A strapped battery rides on the flat top plate of a racing quadcopter. It must not slide, and it must not rest on the screw heads there. Design what goes between.

The plate is 35.6 mm wide. From its centre, x toward the tail:
- Screw heads 5.7 mm across and 1.65 mm high at (±28.25, ±15.25).
- Windows to keep open, all triangles: on the centreline from x ±6 to ±21.2, widening to y ±9.2; at the sides from y ±4.6 to ±12.7, widening to x ±13.4; and one at the rear from x 46 to 30, widening to y ±9.8. Two more side windows, of the same shape, are centred at x 50.2.
- Strap slots and tab slots end at x -34.7; a tie hole begins at x 53.4. Leave both free.

Battery and camera together press with 21 N at full thrust. Pilots should not need a tool to fit it. 3,000 a year.

Grip and a soft seat call for rubber, and fitting without tools calls for an adhesive back. I use self-adhesive EPDM sheet, 2 mm thick, which stands 0.35 mm above the 1.65 mm screw heads. How far it sinks under a tight strap is to be tested.

The shape is flat, so a steel-rule die cuts outline and windows in one stroke. Strips between the cuts stay about 3 mm or wider.

The pad is 32.5 mm wide. It is notched round the four screw heads with 3.3 mm radii centred on the screws, which leaves 0.45 mm round each head and lets the deck screws come out with the pad in place. It starts at x -30.5, clear of the slots, and tapers between the rear side windows to x 50.

Each plate window that the pad surrounds has one over it. The two nearest the centre, fore and aft, are cut larger than the plate's; the others match.

The model, in OpenSCAD:

```openscad
// Battery pad. Self-adhesive rubber sheet, which keeps the strapped battery from sliding.

$fn = 96;

STACK = 30.5;  // flight controller pattern, M3 on a 30.5 square
MID_POST = [28.25, STACK / 2];
WINDOW_R = 1.2;
DECK_SIDE_TRIANGLE = [4.6, 12.7, 13.4];
DECK_REAR_X = 50.2;
DECK_REAR_TRIANGLE = [4.2, 20.2, 9.8];
BATTERY_PAD_T = 2;  // stands above the screw heads, so that the battery lies on rubber
BATTERY_PAD_W = 32.5;
BATTERY_PAD_FRONT = -30.5;
BATTERY_PAD_TAPER = 34;
BATTERY_PAD_POINT = 54;
BATTERY_PAD_R = 0.6;
BATTERY_PAD_POINT_R = 4;
HEAD_ROOM = 3.3;
BATTERY_PAD_TRIANGLE = [2.5, 23, 12];

// The arc that rounds corner b, on the way from a to c. Each is [x, y, radius].
function corner_arc(a, b, c) =
    let (
        p = [b.x, b.y],
        r = b[2],
        before = p - [a.x, a.y],
        after = [c.x, c.y] - p,
        along = before / norm(before),
        turn = atan2(cross(before, after), before * after),
        side = sign(turn),
        centre = p - along * r * tan(abs(turn) / 2) + side * r * [-along.y, along.x],
        start = atan2(along.y, along.x) - side * 90,
        steps = ceil($fn * abs(turn) / 360)
    )
    [for (i = [0 : steps]) centre + r * [cos(start + turn * i / steps), sin(start + turn * i / steps)]];

// A face through corners [x, y, radius], each rounded with its own radius.
module outline(corners) {
    n = len(corners);
    polygon([for (i = [0 : n - 1])
        each corner_arc(corners[(i + n - 1) % n], corners[i], corners[(i + 1) % n])]);
}

function reversed(list) = [for (i = [len(list) - 1 : -1 : 0]) list[i]];

// The corners of one side, followed by those of the other.
function mirrored_in_y(half) =
    concat(half, [for (c = reversed(half)) if (c.y != 0) [c.x, -c.y, c[2]]]);

// The corners of one end, after those of the other.
function mirrored_in_x(half) =
    concat([for (c = reversed(half)) if (c.x != 0) [-c.x, c.y, c[2]]], half);

// A window beside a crossed web: it points at the origin from +x.
// The sizes are [point, base, half width].
module triangle(sizes) {
    outline(mirrored_in_y([[sizes[0], 0, WINDOW_R], [sizes[1], sizes[2], WINDOW_R]]));
}

// Notched round the four middle deck screws, and pointed toward the tail.
module battery_pad_blank() {
    x = MID_POST.x - HEAD_ROOM;
    y = MID_POST.y - HEAD_ROOM;
    edge = BATTERY_PAD_W / 2;
    outline(mirrored_in_y([
        [BATTERY_PAD_FRONT, y, BATTERY_PAD_R],
        each mirrored_in_x([[x, edge, BATTERY_PAD_R], [x, y, HEAD_ROOM]]),
        [BATTERY_PAD_TAPER, y, BATTERY_PAD_POINT_R],
        [BATTERY_PAD_POINT, 0, BATTERY_PAD_POINT_R]
    ]));
}

// One over each of the deck's windows that the pad surrounds.
module battery_pad_windows() {
    for (angle = [0, 180]) {
        rotate(angle) triangle(BATTERY_PAD_TRIANGLE);
        rotate(angle + 90) triangle(DECK_SIDE_TRIANGLE);
    }
    translate([DECK_REAR_X, 0]) rotate(180) triangle(DECK_REAR_TRIANGLE);
}

linear_extrude(BATTERY_PAD_T)
    difference() {
        battery_pad_blank();
        battery_pad_windows();
    }
```
